- Hollow motor shaft of a robot joint: carries the magnets, drives the reducer and holds the brake. 120 a year.
- Datum: the front bearing's outer face; positions in mm along the shaft.
- 0 to 5: bearing, bore 15.
- 6.5 to 12: reducer input, bore 16, pressed on.
- About 31: lip of a 17 mm grease seal.
- 37.5 to 53.5: magnet ring, bore 33, bonded; it needs a stop at its rear.
- 58 to 63: bearing, bore 15.
- From 63: brake hub, bore 14, pressed on against the bearing. Another bearing inside the hub begins at 75.7.
- Through the middle: a 10 mm tube that turns at joint speed and must not touch.
- Torque 0.6 N m all day, 1.7 N m peak, 0.47 N m from the brake; 3,030 rpm. Grease in front of the seal, dry behind it.

The bores of the neighbouring parts fix most diameters; the work lies in getting them all onto one shaft in order. From the front the steps rise 15, 16, 17 and 33 mm, so reducer input, seal and magnets go on from that end. A 35 mm collar, 2 mm wide, stops the magnets. Behind it the shaft falls to 17, 15 and 14 mm for bearing and brake hub.

An 11 mm bore leaves 0.5 mm round the tube. The thinnest wall, under the brake hub, is 1.5 mm. It sees only 470 × 7 / 2,380 = 1.4 MPa, so torque does not settle any size.

Wear does. The seal's lip runs at π × 0.017 × 3,030 / 60 = 2.7 m/s and would groove soft steel. 42CrMo4 can be induction hardened on the 17 mm land and stay tough elsewhere.

The land's front edge matters too. Left square, 0.48 mm above the reducer's seat, it would cut the seal's lip, 16.7 mm across, as it is pushed on. So the land begins with a smooth taper from 16.4 to 17 mm over 1 mm of length. That leaves 0.18 mm of shoulder to show where the reducer input stops; its press fit holds it there.

The shaft is turned from bar, then its seats and the land are ground. The pressed seats are 0.04 mm over size, the bearing seats 0.01. It is 75 mm long and ends 0.7 mm short of the inner bearing.

The model, in build123d:

```python
"""Large rotor shaft. Its front end is at z = -1.5: add 1.5 to z for the brief's positions."""

import math
from dataclasses import dataclass
from build123d import *

PITCH = {2: 0.4, 2.5: 0.45, 3: 0.5, 4: 0.7, 5: 0.8, 6: 1, 8: 1, 12: 1.5, 14: 1.5, 16: 1.5, 20: 1.5}  # M8 and over are fine threads
LEAD_IN = 0.5
UPPER_OFFSET = 120


@dataclass(frozen=True)
class Size:
    """One size of joint. z runs from the housing's mouth to its cap; the neck points along x."""

    name: str
    r: float  # barrel
    axis_z: float  # the neck's axis
    neck: float  # the neck's face
    crown: float  # the cap's seat, beyond the neck's axis
    slant: float  # of that seat, degrees
    cap: tuple  # height, height of the skirt, radius of the top
    cap_post: float
    screws: int  # in each ring of screws
    gear: int  # strain wave frame size
    gear_screw: float
    gear_r: float  # the output bearing's outer ring
    gear_seat: float
    spline_r: float  # the circular spline
    bolt_r: float  # its screws
    race_r: float  # the crossed rollers
    stator_r: float
    stack: float
    winding: float  # height of the end windings
    air_r: float  # the stator's bore
    rotor_r: float  # the rotor's bore
    clutch: tuple  # the brake clutch's wave washer: thickness, free height, newtons as fitted

    neck_r = property(lambda s: s.r - 1.5)
    socket_r = property(lambda s: s.r - 5)
    room_r = property(lambda s: s.r - 3.5)
    board_r = property(lambda s: s.r - 4)
    post_r = property(lambda s: s.r - 8)
    hub_r = property(lambda s: math.floor(s.gear_r - 3 - s.gear_screw))
    brim_z = property(lambda s: s.gear_seat - GREASE_WALL_T)
    stack_z = property(lambda s: s.gear_seat + 1 + s.winding)
    bearing_z = property(lambda s: s.stack_z + s.stack + s.winding + 2)
    wall_z = property(lambda s: s.bearing_z + 7)
    board_z = property(lambda s: s.wall_z + BOARD_POST)
    lead_r = property(lambda s: (s.stator_r + s.air_r) / 2)
    gear_grip = property(lambda s: round(2.4 * s.gear_screw))  # thread that the reducer's screws hold by
    pocket_r = property(lambda s: s.axis_z - s.gear_seat - 6)
    pocket_x = property(lambda s: s.stator_r + 3.5)


JOINT_GAP = 0.5
LARGE = Size("Large", r=44, axis_z=64, neck=UPPER_OFFSET - 64 - JOINT_GAP, crown=40, slant=7, cap=(13, 3, 35), cap_post=16, screws=8,
             gear=17, gear_screw=3, gear_r=40, gear_seat=32.5, spline_r=30, bolt_r=27, race_r=31,
             stator_r=30, stack=12, winding=4.5, air_r=21.5, rotor_r=16.5, clutch=(0.5, 2.1, 150))
OUTPUT_Z = 3.5
SPLINE_H = 7
WAVE_BORE = 16
BEARING_BORE = 15
BEARING_W = 5
GREASE_WALL_T = 1.5
ROTOR_SEAL_BORE = 17
SHAFT_BORE = 11
CLUTCH_BORE = 14
SHAFT_END = 10
BOARD_POST = 27
DOWN = (Align.CENTER, Align.CENTER, Align.MAX)


def drill(patterns):
    for h in patterns.values():
        if h.slot:
            extrude(slots(h.places, h.slot, h.d), -h.depth, mode=Mode.SUBTRACT)
            continue
        with Locations(*h.places):
            if h.thread:
                Cylinder(h.d / 2, h.thread, align=DOWN, mode=Mode.SUBTRACT)
            if h.depth > h.thread:
                Cylinder((h.d - PITCH[h.d] if h.thread else h.d) / 2, h.depth, align=DOWN, mode=Mode.SUBTRACT)
            if h.head:
                Cylinder(h.head[0] / 2, h.head[1], align=DOWN, mode=Mode.SUBTRACT)
            if h.sink:
                Cone(1, h.sink / 2, h.sink / 2 - 1, align=DOWN, mode=Mode.SUBTRACT)


def outline(points, plane=Plane.XY):
    """A sketch through corners (u, v) or (u, v, radius)."""
    with BuildSketch(plane) as sketch:
        with BuildLine():
            Polyline(*[p[:2] for p in points], close=True)
        make_face()
        for p in points:
            if len(p) > 2:
                fillet(sketch.vertices().sort_by_distance((*p[:2], 0))[0], p[2])
    return sketch.sketch


def slots(places, run, width):
    with BuildSketch(*map(Plane, places)) as sketch:
        SlotCenterToCenter(run, width)
    return sketch.sketch


def half_section(points):
    return outline(points, Plane.XZ)


def turned(points, holes=None):
    with BuildPart() as part:
        revolve(half_section(points), Axis.Z)
        drill(holes or {})
    return part.part


def shaft_section(s, stock=0):
    """With stock: as turned, before its seats and the seal's land are ground."""
    journal, wave, magnet, hub = (r + stock for r in (BEARING_BORE / 2 + 0.005, WAVE_BORE / 2 + 0.02, s.rotor_r - 0.015, CLUTCH_BORE / 2 + 0.02))  # k5, pressed, bonded, pressed
    start, collar_z, end, shoulder = OUTPUT_Z - BEARING_W, s.stack_z + s.stack + 2, s.wall_z + SHAFT_END, min(magnet, ROTOR_SEAL_BORE / 2 + stock)
    step = [(shoulder, s.stack_z - 3), (magnet - stock - LEAD_IN, s.stack_z - 3), (magnet, s.stack_z - 2)] if magnet > shoulder else []
    return [(SHAFT_BORE / 2, start), (journal - stock - 0.3, start), (journal, start + LEAD_IN), (journal, OUTPUT_Z), (wave - stock - 0.1, OUTPUT_Z), (wave, OUTPUT_Z + LEAD_IN),
            (wave, OUTPUT_Z + SPLINE_H), (shoulder - stock - 0.3, OUTPUT_Z + SPLINE_H), (shoulder, OUTPUT_Z + SPLINE_H + 1),  # this taper opens the seal's lip
            *step, (magnet, collar_z), (s.rotor_r + 1, collar_z), (s.rotor_r + 1, collar_z + 2),
            (8.5, collar_z + 2), (8.5, s.bearing_z), (journal, s.bearing_z), (journal, s.bearing_z + BEARING_W - 0.3), (hub, s.bearing_z + BEARING_W - 0.3),
            (hub, end - LEAD_IN), (hub - stock - 0.3, end), (SHAFT_BORE / 2, end)]


s = LARGE

result = turned(shaft_section(s))
```
